An underwater camera looks out through a thick acrylic window that sits loose in the housing's front cap, and this part keeps the window from falling out. Measured from the cap's front face, the window is 121.8 mm across, its face lies 0.3 mm below, its edge has a 1.5 mm chamfer, and the clear view at its back is 90 mm; the cap is 170 mm across, with six M5 threads, 11.6 mm deep, on a 146 mm circle, and stands in a 177 mm opening of the fairing. The sea presses the window inward, so the only outward load is about 160 N when the closed housing heats up on deck; the window must stay free to grow, the part lives in seawater, and we need one a year.

The ring retains and must not clamp. Its flat back rests on the cap, so the 0.3 mm over the window remains for the acrylic to grow. The bore is 104 mm: that covers about 7 mm of the window's flat face all round, and stays 7 mm outside the clear view. The mouth flares at 45° to 122 mm, which keeps the front edge out of the picture.

160 N over six M5 screws is 27 N each, so strength decides nothing. The 12 mm thickness comes from the screws: a 6 mm counterbore sinks the 5 mm heads, and 6 mm of metal remains under them. The outside matches the cap at 170 mm, with a 3 mm chamfer in front, and clears the fairing by 3.5 mm.

It is turned from 6061 hollow bar, which wastes little metal on so open a ring, then counterbored on the mill and anodised against the sea.

The model, in OpenSCAD:

```openscad
// Port ring. z = 0 is its front face and z runs inward; its back, at z = 12, rests on the cap's front face.

$fn = 192;

HOUSING_D = 170;
RING_T = 12;
RING_BORE = 104;
RING_PCD = 146;
RING_ANGLES = [15:60:315];
edge = 0.5;
eps = 0.5;

module half_section() {
    polygon([
        // outside
        [HOUSING_D / 2 - 3, 0],
        [HOUSING_D / 2, 3],
        [HOUSING_D / 2, RING_T - edge],
        [HOUSING_D / 2 - edge, RING_T],
        // inside
        [RING_BORE / 2 + edge, RING_T],
        [RING_BORE / 2, RING_T - edge],
        [RING_BORE / 2, 9],
        [RING_BORE / 2 + 9, 0]
    ]);
}

// A screw hole with a flat counterbore for the head, from the front face.
module screw_hole() {
    translate([0, 0, -eps]) cylinder(d = 10, h = 6 + eps);
    translate([0, 0, 6 - eps]) cylinder(d = 5.5, h = RING_T - 6 + 2 * eps);
}

difference() {
    rotate_extrude() half_section();
    for (a = RING_ANGLES)
        rotate([0, 0, a]) translate([RING_PCD / 2, 0, 0]) screw_hole();
}
```
